In a robot's shoulder, a reducer turns a crank that lies inside the hollow hub of the lower arm. This part joins the two, and also carries one wall of that hub on a ball bearing.

- Datum: the reducer's output face, 256 mm across, with a centring pilot 129.96 mm in diameter and 6 mm long.
- The crank's face lies 62 mm from the datum and has a 130 mm bore.
- Twelve M20 screws on a 204 mm circle run from the reducer into the crank, and clamp with about 190 kN each.
- Peak torque: 24 kN m, both ways.
- The bearing is 240 x 300 x 28 mm and starts at the datum. Its inner ring must not creep.
- A 12 mm pin with a 16 mm collar, 2.5 mm thick, clocks each end on the screws' circle.
- 60 a year.

Friction carries the torque: 12 x 190 kN x 0.102 m x 0.13 = 30 kN m, against 24. So the part is a thick ring with two flat faces, and the screws only pass through it.

It is turned from C45 tube. The bearing's seat is ground to 240.04 mm, which grips the ring. A shoulder of 256 mm behind the seat and the reducer's face in front hold the ring endways. The 22 mm screw holes leave 7 mm of metal under the seat.

At the reducer's end a 130 mm recess, 8 mm deep, takes the pilot. At the crank's end a spigot of 129.88 mm enters the bore with 0.12 mm of play. The bore between them is 110 mm.

One reamed hole runs right through for both pins. It is widened to 17 mm at each face, so that the collars lie below the clamped surfaces.

CAD program (build123d, mm):

```python
"""Crank shaft. The reducer's screws pass through it into the crank. It carries one wall of the lower arm's hub."""

from collections import namedtuple
from math import cos, radians, sin
from build123d import *

def polar(start, length, angle):
    return (start[0] + length * cos(radians(angle)), start[1] + length * sin(radians(angle)))


ORIGIN = (0, 0)
EDGE = 0.5
SEAT_GRIP, DOWEL_GRIP = 0.04, 0.02  # on the outside of the bearing's seat; off the bore of the pins' hole
PIN_COLLAR_W = 2
PIN_COLLAR_T = 2.5
MILLED_PLAY = 0.12  # off a pilot that goes into a milled bore
PITCH = {3: 0.5, 4: 0.7, 5: 0.8, 6: 1, 8: 1.25, 10: 1.5, 12: 1.75, 16: 2, 20: 2.5, 24: 3}
CLEARANCE = {3: 3.4, 4: 4.5, 5: 5.5, 6: 6.6, 8: 9, 10: 11, 12: 13.5, 16: 17.5, 20: 22}
HUB_SEAT = 90
CRANK_HUB_HALF = 28
Reducer = namedtuple("Reducer", "length carrier_d body_d body_from flange_d flange_from flange_to back_d case_pcd out_pcd race")
SHOULDER_RV = Reducer(202, 270, 330, 10, 414, 146, 188, 330, 368, 204, 20)
NOSE_D, PILOT_D, PILOT_H = 256, 130, 6
CARRIER_SCREW = 20  # twelve of class 12.9 hold 30 kN m by friction
CARRIER_DOWEL = 12
HUB_BEARING = (240, 300, 28)


def ring_of(pcd, angles, z=0):
    """Places on a bolt circle."""
    return [Pos(*polar(ORIGIN, pcd / 2, a), z) for a in angles]


def evenly(count, first=0):
    return [first + k * 360 / count for k in range(count)]


def within(frames, places):
    return [frame * place for frame in (frames if isinstance(frames, list) else [frames]) for place in places]


FLIP = Rot(180, 0, 0)


def rod(d, start, end, place=Pos()):
    with BuildPart() as body:
        with Locations(place * Pos(0, 0, (start + end) / 2)):
            Cylinder(d / 2, abs(end - start))
    return body.part


def turned(*profile, edge=EDGE):
    """A body of revolution about Z through (diameter, z) points, its square outer edges chamfered."""
    points = [Vector(d / 2, z) for d, z in profile]
    turn = sum(a.cross(b).Z for a, b in zip(points, points[1:] + points[:1]))
    path = []
    for before, here, after in zip(points[-1:] + points[:-1], points, points[1:] + points[:1]):
        back, on = before - here, after - here
        outer = edge and here.X > 0 and on.cross(back).Z * turn > 0 and abs(back.dot(on)) < 1e-6 and min(back.length, on.length) > 2.5 * edge
        path += [here + back.normalized() * edge, here + on.normalized() * edge] if outer else [here]
    with BuildPart() as body:
        with BuildSketch(Plane.XZ):
            Polygon(*[(p.X, p.Y) for p in path], align=None)
        revolve(axis=Axis.Z)
    return body.part


Holes = namedtuple("Holes", "kind d depth places")
RUN_OUT = 3  # pitches drilled under a blind thread


def clear(size, depth, places):
    return Holes("drill", CLEARANCE[size], depth, places)


def collar_seat(d, places):
    """For the collar of a diamond pin."""
    return Holes("spot", d + 2 * PIN_COLLAR_W + 1, PIN_COLLAR_T, places)


def hole_tool(kind, d, depth, lead=4):
    if kind == "spot":
        return turned((0, lead), (d, lead), (d, -depth), (0, -depth - 0.3 * d), edge=0)
    if kind != "blind":
        return rod(d, -depth, lead)
    core, floor = d - PITCH[d], -depth - RUN_OUT * PITCH[d]
    return turned((0, lead), (d, lead), (d, -depth), (core, -depth), (core, floor), (0, floor - 0.3 * core), edge=0)


def drills(holes):
    """What the drills and taps take out."""
    return [hole_tool(*size).moved(place) for *size, places in holes for place in places]


CARRIER_SCREWS, CARRIER_DOWELS = ring_of(SHOULDER_RV.out_pcd, evenly(12, 15)), ring_of(SHOULDER_RV.out_pcd, [0])


def drilled(body, holes):
    with BuildPart() as part:
        add(body)
        add(drills(holes), mode=Mode.SUBTRACT)
    return part.part


CRANK_SHAFT_L = HUB_SEAT - CRANK_HUB_HALF
CRANK_SHAFT_HOLES = [clear(CARRIER_SCREW, CRANK_SHAFT_L + 1, CARRIER_SCREWS), collar_seat(CARRIER_DOWEL, within([Pos(), Pos(0, 0, -CRANK_SHAFT_L) * FLIP], CARRIER_DOWELS)),
                     Holes("ream", CARRIER_DOWEL - DOWEL_GRIP, CRANK_SHAFT_L + 1, CARRIER_DOWELS)]

seat, width, end = HUB_BEARING[0] + SEAT_GRIP, HUB_BEARING[2], -CRANK_SHAFT_L

result = drilled(turned((PILOT_D, 0), (seat, 0), (seat, -width), (NOSE_D, -width), (NOSE_D, end), (PILOT_D - MILLED_PLAY, end), (PILOT_D - MILLED_PLAY, end - PILOT_H),
                      (110, end - PILOT_H), (110, -PILOT_H - 2), (PILOT_D, -PILOT_H - 2)), CRANK_SHAFT_HOLES)
```
